Each slot of a small motor's stator is lined with insulation on its flanks and back, but open towards the bore. A wedge closes that side, so that no wire can touch the steel or slip out towards the rotor. Radii are from the motor's axis.

- Slot: its ledge towards the bore is at 19.2 mm radius, with a 2 mm wide mouth in the middle. Inside the liner it is 6.0 mm wide there, and each flank opens outward by 15°, straight to 22.6 mm.
- Liner: 0.25 mm thick, 70 mm long, standing out 3 mm at each end of the 64 mm core.
- 375 wires of 0.3 mm fill the rest of the slot and push on the wedge. Space is short.
- It goes in lengthwise, with the wires, before the stator is impregnated with resin.
- 400 V supply; a switch on the winding trips at 130 °C. Oil all round.
- 12 per motor, 48,000 a year.

A flat strip across the opening would leave a gap at each edge where a wire could reach the steel. I fold the strip into a U instead. Its legs follow the flanks and lap the inside of the liner, and the whole wedge is 3.5 mm deep, so there is no direct way out at the corners.

Polyester film insulates at 0.25 mm and takes little room from the copper. It is also stiff enough here: the web spans only the 2 mm mouth and rests on more than 1 mm of ledge at each side.

The wedge is 70 mm long, like the liner. The 3 mm beyond each end of the core keep the wires off the sheets' edges where they turn out of the slot.

The strip is cut with a steel-rule die, which is cheap, and both legs are folded hot so that they keep their shape. The folds have a 0.5 mm inside radius, because a sharp crease would weaken the film.

CAD program (FreeCAD, mm):

```python
"""Slot wedge."""

from math import cos, pi, sin, tan

import FreeCAD as App
import Part
from FreeCAD import Vector

STATOR_D = 72
STACK_L = 64
SLOTS = 12
TOOTH_W = 3.6
SLOT_TOP = 19.2
SLOT_BOTTOM = 28
LINER_T, LINER_OUT, WEDGE_T, WEDGE_H, WEDGE_R = 0.25, 3, 0.25, 3.5, 0.5
SLOT_SLOPE = pi / SLOTS
SLOT_CENTRE = (SLOT_BOTTOM + TOOTH_W / 2) / (1 + sin(SLOT_SLOPE))
SLOT_R = SLOT_BOTTOM - SLOT_CENTRE


def slot_half_width(x, inset):
    return x * tan(SLOT_SLOPE) - (TOOTH_W / 2 + inset) / cos(SLOT_SLOPE)


def slot_solid(length, inset, top, corner):
    """A pear-shaped slot on +x, between teeth of even width."""
    r, half = SLOT_R - inset, slot_half_width(top, inset)
    x, y = SLOT_CENTRE - r * sin(SLOT_SLOPE), r * cos(SLOT_SLOPE)
    sides = Part.makePolygon([Vector(x, y), Vector(top, half), Vector(top, -half), Vector(x, -y)])
    arc = Part.Arc(Vector(x, -y), Vector(SLOT_CENTRE + r, 0), Vector(x, y)).toShape()
    slot = Part.Face(Part.Wire(sides.Edges + [arc])).extrude(Vector(0, 0, length))
    corners = [e for e in slot.Edges
               if abs(e.CenterOfMass.x - top) < 1e-4 and abs(e.BoundBox.ZLength - length) < 1e-3]
    return slot.makeFillet(corner, corners)


def wedge_solid(length):
    """A U that caps the slot; its legs lap the liner on the inside."""
    cap = slot_solid(length, LINER_T, SLOT_TOP, WEDGE_R + WEDGE_T)
    cap = cap.cut(slot_solid(length, LINER_T + WEDGE_T, SLOT_TOP + WEDGE_T, WEDGE_R))
    return cap.common(Part.makeBox(SLOT_TOP + WEDGE_H, STATOR_D, length, Vector(0, -STATOR_D / 2, 0)))


wedge = wedge_solid(STACK_L + 2 * LINER_OUT)

result = wedge
Part.show(result)
```
